A sprung guide roller on a rail trolley sits in a fork that slides in and out, and this part leads the fork and limits its stroke. Take the fork's outer end face as zero, in mm: it has an M6 thread 9 deep. A fixed bridge, 5 thick with an 8.4 hole, has its inner face at 29.2 when the roller rests on the rail. From there the fork may move 3.5 outward and 4 inward, where an M8 lock nut 9.2 high comes to rest on the bridge. A coil spring with a bore of 11.8 fills the space between fork and bridge. In tight bends the outward stop takes 270 N. Wet and dusty; 480 a year.

Both stops can be on the part itself, so it is a stepped rod, turned from free-cutting steel and zinc plated.

An M6 end 8.5 mm long screws into the fork, with an undercut of 4.6 mm so that the shoulder seats fully. Next comes a 10 mm collar, which keeps the spring in line with 0.9 mm to spare all round. It ends at 25.7 mm, exactly 3.5 short of the bridge, so its step is the outward stop. The step overlaps the bridge's hole by about 14 mm² after its chamfer, and 270 N gives 19 MPa there.

From the step on the rod is 8 mm thick and slides in the bridge. The nut is set at 38.2 mm, 4 beyond the bridge, as the inward stop. The rod ends 11 mm past that face, so the thread comes right through the nut's locking ring.

The model, in FreeCAD:

```python
"""Guide rod. Its shoulder and its nut are the fork's two stops. z runs outward from the roller's axis; the fork's outer end face lies at z = 29."""

import FreeCAD as App
import Part
from FreeCAD import Vector

RAIL_W = 68
UPRIGHT_Y = 42
UPRIGHT_T = 10
GUIDE_D = 32
FORK_ENDS = (-9, 29)
PILLAR_L = 56
BRIDGE_T = 5
GUIDE_OUT = 3.5
GUIDE_IN = 4
UPRIGHT_OUT = UPRIGHT_Y + UPRIGHT_T


def half_section(*corners):
    """Half the section of a turned piece, as (diameter, z); a third number chamfers that corner."""
    points, spots = [Vector(d / 2, 0, z) for d, z, *_ in corners], []
    for k, (here, corner) in enumerate(zip(points, corners)):
        sides = (points[k - 1], points[(k + 1) % len(points)]) if len(corner) > 2 else ()
        spots += [here + (other - here).normalize() * corner[2] for other in sides] or [here]
    return Part.Face(Part.makePolygon(spots + [spots[0]]))


GUIDE_Y = (RAIL_W + GUIDE_D) / 2 - 0.2  # the spring flattens the tyre so far
BRIDGE_AT = UPRIGHT_OUT + PILLAR_L - GUIDE_Y

back, shoulder, nut = FORK_ENDS[1], BRIDGE_AT - GUIDE_OUT, BRIDGE_AT + BRIDGE_T + GUIDE_IN
section = half_section(
    (0, back - 8.5),
    (6, back - 8.5, 0.6),
    (6, back - 2),
    (4.6, back - 2),
    (4.6, back),
    (10, back, 0.3),
    (10, shoulder, 0.3),
    (8, shoulder),
    (8, nut + 11, 0.8),
    (0, nut + 11),
)
rod = section.revolve(Vector(0, 0, 0), Vector(0, 0, 1), 360)

result = rod
Part.show(result)
```
